In each half of a folding backgammon case, a low wall separates the playing field from the channel where checkers stand on edge. Design that wall's core.

- It stands in a groove in the tray's floor, 5.2 mm wide and 1.5 mm deep
- The lined end walls are 350 mm apart; it should drop in without fitting
- A soft cover 0.5 mm thick goes over it and may overhang its ends
- Checkers are 30 mm across and stand on a surface 1 mm above the floor panel
- Carried by its handle, the case hangs with this wall level and the checkers resting against its side: 30 of them, about 4 N in all, more when jolted
- The tray's rim is 22.5 mm above the floor panel, and a facing wall may reach the same plane when the case shuts
- Two per case, 10,000 a year

A disc leaning on a wall bears at its mid-height, here 16 mm above the floor panel. The divider must be taller than that and stay under the rim at 22.5 mm. I let it stand 21 mm above the panel, which leaves 1 mm below the rim once the cover is on.

It is sawn from MDF strip, 5 mm thick and 22.5 mm high, with 1.5 mm of that in the groove. The length is 349 mm, so it drops between the end walls with 1 mm to spare, and the cover hides the gaps.

Because its ends touch nothing, the groove takes all the sideways load. A butt joint on the floor would leave that to glue on a 5 mm edge.

The top corners are bevelled by 1 mm, which the saw can do, so that the cover does not fold over a sharp edge.

The part in CadQuery (millimetres):

```python
"""Divider."""

import cadquery as cq

LENGTH = 370
HIDE = 0.5  # thickness of the leatherette
CORE, EASE = 8.5, 1  # pine wall, and the bevel on the divider's top corners
FLOOR = 3
WALL = CORE + 3 * HIDE
INNER_L = LENGTH - 2 * WALL
DIVIDER = 5
DIVIDER_H = 21
GROOVE = FLOOR / 2
FIT = 1  # the divider is sawn so much short; its soft cover overhangs the gap
DIVIDER_L = INNER_L - FIT

divider = (
    cq.Workplane("XY", origin=(0, 0, -GROOVE))
    .box(DIVIDER, DIVIDER_L, DIVIDER_H + GROOVE, centered=(True, True, False))
    .faces(">Z")
    .edges("|Y")
    .chamfer(EASE)
)

result = divider
```
